In a toy's battery pack, a protection board lies 1.3 mm over a lithium pouch cell, with solder joints that stand 0.3 mm down from it, and this piece keeps them from ever piercing or shorting on the pouch. From the pack's centre, the board spans y = 4.5 to 19.2 and is 21.8 mm wide; the cell's body is 20 mm wide with 1 mm rounded edges and ends at y = 16.5, and a foam pad covers it up to y = 3. The board's switches may reach about 115 °C at worst. Each of 200,000 packs a year needs one.

Heat and sharp solder rule out paper tape and soft foam. Polycarbonate film stays firm above 115 °C and resists a solder point. At 0.25 mm it leaves 1.3 - 0.3 - 0.25 = 0.75 mm of air under the joints, so it only has work to do when a drop or swelling lifts the cell.

I make it 18 x 13 mm. The width is the flat part of the pouch; any wider and the edges would lift at the rounding. In length it runs from y = 3.5, which is 1 mm ahead of the board, to the end of the cell's body at 16.5, where its last 1 mm stands over the rounded edge. That covers all of the cell's body under the board except its rounded sides, and leaves 0.5 mm to the foam pad.

It is self-adhesive on one face and goes onto the cell before the board is soldered on. A steel-rule die cuts it from sheet, with 1 mm corners so that they don't peel.

The model, in CadQuery:

```python
"""Insulator. It lies on the pouch, under the protection board's solder joints.

Its origin is the middle of its underside, at y = 10 from the pack's centre."""

import cadquery as cq

PAD_R = 1
INSULATOR = (18, 13, 0.25)


def die_cut(w, l, t):
    return cq.Workplane("XY").rect(w, l).extrude(t).edges("|Z").fillet(PAD_R)


result = die_cut(*INSULATOR)
```
